Four 6 mm leads leave the hollow wrist-roll joint of a robot and twist with it by ±175°. Just behind the joint they must be gripped, and then unplugged for service. Datum: the joint's axis, and the plane of two mounting pads; "back" is away from the joint.

- Pads: M4 threads 45 each side of the axis and 36 above it.
- P-clip for the leads: bore 14, 10 wide, its centre 10 back and 2 above the axis. Its M4 screw is 17 to one side, and the clip's foot lies 7 below the axis.
- Two snap-in sockets for a 2 mm wall, 63 back: bodies 23 × 15, centred 17.5 above the axis, and 22 × 8, centred 3 above.
- A motor plate begins 54 above the axis.
- The part enters through an opening 116 wide and 99 high.
- Dry, inside a sealed housing. 300 a year.

One folded sheet can hold the clip and the plugs at a fixed distance, so the twist ends at the clip and no crimp feels it. The sockets call for a 2 mm wall, so the whole piece is 2 mm S235, laser-cut, bent twice and zinc-plated.

A level shelf, its top 7 mm below the axis, carries the clip. Its M4 thread is cut straight into the sheet, about three turns, which is enough for a light clip. At the front, two ears 14 mm wide bend up to the pads and end 43 mm above the axis, clear of the motor plate. At the rear, a wall 48 mm wide bends up for the sockets.

The windows are 0.3 mm larger than the socket bodies. They differ in height, so the sockets can't be swapped. Across the ears the bracket measures 104 mm and passes the 116 mm opening.

CAD program (build123d, mm):

```python
"""Lead bracket. x points back and z up; the joint's axis is the line y = 0, z = 100, and the pads' plane is x = -101."""

import math
from typing import NamedTuple
from build123d import *

DRAFT = 1.2
PITCH = {3: 0.5, 4: 0.7, 5: 0.8, 6: 1, 8: 1.25, 10: 1.5, 12: 1.75}
TAP_DRILL = {3: 2.5, 4: 3.3, 5: 4.2, 6: 5, 8: 6.8, 10: 8.5, 12: 10.2}
CLEAR = {3: 3.4, 4: 4.5, 5: 5.5, 6: 6.6, 8: 9, 10: 11, 12: 13.5}
BRACKET_SEAT, BRACKET_SCREWS, BRACKET_SHEET, BRACKET_BEND = -101, ((-45, 136), (45, 136)), 2, 2  # plane of the pads; their screws (y, z); thickness of the sheet; inner radius of its bends
BRACKET_SHELF, BRACKET_WALL, BRACKET_HALF, BRACKET_EAR = 93, (-38, 131), 24, 14  # top of the shelf; middle and top of the plugs' wall; half its width; width of an ear
LEAD_CLIP, LEAD_CLIP_AT = (14, 10, 17, 4), -91  # bore, width, reach, screw
WAYS = {"+X": Vector(1, 0, 0), "-X": Vector(-1, 0, 0), "+Y": Vector(0, 1, 0), "-Y": Vector(0, -1, 0), "+Z": Vector(0, 0, 1), "-Z": Vector(0, 0, -1)}


def point(way, level, u=0, v=0):
    """The point at level along an axis; u and v are the other two coordinates, in the order x, y, z."""
    return Vector({"X": (level, u, v), "Y": (u, level, v), "Z": (u, v, level)}[way[-1]])


def across(way, level=0):
    return {"X": Plane.YZ.offset(level), "Y": Plane.XZ.offset(-level), "Z": Plane.XY.offset(level)}[way[-1]]


def facing(way, level, u=0, v=0, turn=0):
    """A place whose z looks along way, and whose x lies turn degrees from u toward v."""
    return Location(Plane(point(way, level, u, v), x_dir=point(way, 0, *polar(1, turn)), z_dir=WAYS[way]))


def polar(r, angle, centre=(0, 0)):
    return centre[0] + r * math.cos(math.radians(angle)), centre[1] + r * math.sin(math.radians(angle))


def corners(a, b, centre=(0, 0)):
    return [(centre[0] + i * a / 2, centre[1] + j * b / 2) for i, j in ((-1, -1), (1, -1), (1, 1), (-1, 1))]


def square(a, b, r, centre=(0, 0)):
    return [(u, v, r) for u, v in corners(a - 2 * r, b - 2 * r, centre)]


def outline(circles):
    """The face inside a band drawn anticlockwise round circles (u, v, r); a circle with r below 0 presses in from outside."""
    if len(circles) == 1:
        return Face(Wire.make_circle(circles[0][2], Plane.XY.shift_origin((*circles[0][:2], 0))))
    pairs = list(zip(circles, [*circles[1:], circles[0]]))
    normals = [math.degrees(math.atan2(b[1] - a[1], b[0] - a[0]) - math.acos((a[2] - b[2]) / math.dist(a[:2], b[:2]))) for a, b in pairs]
    edges = []
    for k, (a, b) in enumerate(pairs):
        turn = (normals[k] - normals[k - 1]) % 360 - 360 * (a[2] < 0)
        edges.append(Edge.make_three_point_arc(*(polar(a[2], normals[k - 1] + turn * f, a) for f in (0, 0.5, 1))))
        edges.append(Edge.make_line(polar(a[2], normals[k], a), polar(b[2], normals[k], b)))
    return Face(Wire(edges))


def slab(axis, circles, low, high, parting=None, rounds=(0, 0), draft=DRAFT):
    """An outline extruded along an axis; with a parting it tapers away from there. rounds: the edge radius at each end."""
    halves = []
    for end, sign, radius in ((low, "-", rounds[0]), (high, "+", rounds[1])):
        start, way = low if parting is None else parting, WAYS[sign + axis]
        if end != start:
            face = across(axis, start) * outline(circles)
            face = face if face.normal_at().dot(way) > 0 else -face
            half = Solid.extrude(face, way * abs(end - start)) if parting is None else Solid.extrude_taper(face, way * abs(end - start), draft)
            halves.append(half.fillet(radius, half.faces().sort_by(Axis((0, 0, 0), way))[-1].edges()) if radius else half)
    return halves[0].fuse(halves[1]) if len(halves) == 2 else halves[0]


def profile(points):
    """A half section in the plane XZ, through (radius, height); a third number rounds that corner."""
    face = Face(Wire.make_polygon([(p[0], 0, p[1]) for p in points]))
    for p in points:
        if len(p) == 3:
            face = face.fillet_2d(p[2], [face.vertices().sort_by_distance((p[0], 0, p[1]))[0]])
    return face


def round_body(points, at=Location()):
    return at * Solid.revolve(profile(points), 360, Axis.Z)


class Holes(NamedTuple):
    """Holes that open toward way at level. kind: "drill", "flat" (a counterbore or spot face), "ream" or "tap" (d is the thread).
    above: how far the tool also clears over level; drilled: the depth of a tap's core hole, if it isn't the usual one."""
    name: str
    kind: str
    way: str
    level: float
    at: list
    d: float
    depth: float
    above: float = 0
    drilled: float = 0
    pitch: float = 0

    @property
    def thread_pitch(self):
        return self.pitch or PITCH[self.d]

    @property
    def core_d(self):
        return self.d - self.pitch if self.pitch else TAP_DRILL[self.d]

    @property
    def core_depth(self):
        return self.drilled or self.depth + math.ceil(2.5 * self.thread_pitch)

    def solids(self):
        r, steps = self.d / 2, []
        if self.kind == "tap":
            steps = [(self.core_d / 2, -self.depth), (self.core_d / 2, -self.core_depth)]
        last = steps[-1] if steps else (r, -self.depth)
        tip = last[1] - (self.kind != "flat") * last[0] * math.tan(math.radians(20))
        tool = round_body([(0, self.above), (r, self.above), (r, -self.depth), *steps, (0, tip)])
        return [facing(self.way, self.level, *p) * tool for p in self.at]


def machine(features):
    """Takes seats and holes out of the part that is being built, one feature after the other."""
    for feature in features:
        add(feature.solids(), mode=Mode.SUBTRACT)


LEAD_PLUG_SIZES = ((40, 23, 15), (26, 22, 8))  # long, wide, high
LEAD_PLUG_LEVELS = (BRACKET_SHELF + 24.5, BRACKET_SHELF + 10)
BRACKET_REAR, BRACKET_LOW = BRACKET_WALL[0] + BRACKET_SHEET / 2, BRACKET_SHELF - BRACKET_SHEET
EAR_Y, EAR_TOP, EAR_FOOT = BRACKET_SCREWS[1][0], BRACKET_SCREWS[1][1] + BRACKET_EAR / 2, BRACKET_SEAT + 16
LEAD_CLIP_SCREW, WINDOW_PLAY = (LEAD_CLIP_AT, -LEAD_CLIP[2]), 0.3
BRACKET_TAP = Holes("clip screw", "tap", "+Z", BRACKET_SHELF, [LEAD_CLIP_SCREW], LEAD_CLIP[3], BRACKET_SHEET + 2)


def bracket_plan(ear_end, wall_end):
    """The bracket seen from above, with its ears and its wall laid flat out to ear_end and wall_end."""
    inner, outer, root = EAR_Y - BRACKET_EAR / 2, EAR_Y + BRACKET_EAR / 2, BRACKET_SEAT + BRACKET_BEND + BRACKET_SHEET + 1
    half = [(wall_end - 0.5, BRACKET_HALF - 0.5, 0.5), (EAR_FOOT + 4, BRACKET_HALF + 4, -4), (EAR_FOOT - 3, outer - 3, 3), (ear_end + 0.5, outer - 0.5, 0.5), (ear_end + 0.5, inner + 0.5, 0.5), (root - 1, inner - 1, -1)]
    return half + [(u, -v, r) for u, v, r in half[::-1]]


bend = BRACKET_BEND + BRACKET_SHEET
with BuildPart() as bracket:
    with BuildSketch(Plane.XZ):
        with BuildLine():
            FilletPolyline((BRACKET_SEAT, EAR_TOP), (BRACKET_SEAT, BRACKET_LOW), (BRACKET_REAR, BRACKET_LOW), (BRACKET_REAR, BRACKET_WALL[1]), radius=bend)
            FilletPolyline((BRACKET_SEAT + BRACKET_SHEET, EAR_TOP), (BRACKET_SEAT + BRACKET_SHEET, BRACKET_SHELF), (BRACKET_REAR - BRACKET_SHEET, BRACKET_SHELF), (BRACKET_REAR - BRACKET_SHEET, BRACKET_WALL[1]), radius=BRACKET_BEND)
            Line((BRACKET_SEAT, EAR_TOP), (BRACKET_SEAT + BRACKET_SHEET, EAR_TOP))
            Line((BRACKET_REAR, BRACKET_WALL[1]), (BRACKET_REAR - BRACKET_SHEET, BRACKET_WALL[1]))
        make_face()
    extrude(amount=EAR_Y + BRACKET_EAR, both=True)
    add(slab("Z", bracket_plan(BRACKET_SEAT - 5, BRACKET_REAR + 5), BRACKET_LOW - 1, EAR_TOP + 1), mode=Mode.INTERSECT)
    for (_, wide, high), z in zip(LEAD_PLUG_SIZES, LEAD_PLUG_LEVELS):
        add(slab("X", square(wide + WINDOW_PLAY, high + WINDOW_PLAY, 0.5, (0, z)), BRACKET_REAR - bend, BRACKET_REAR + 1), mode=Mode.SUBTRACT)
    machine([Holes("screws", "drill", "+X", BRACKET_SEAT + BRACKET_SHEET, list(BRACKET_SCREWS), CLEAR[4], BRACKET_SHEET + 1), BRACKET_TAP])

result = bracket.part
```
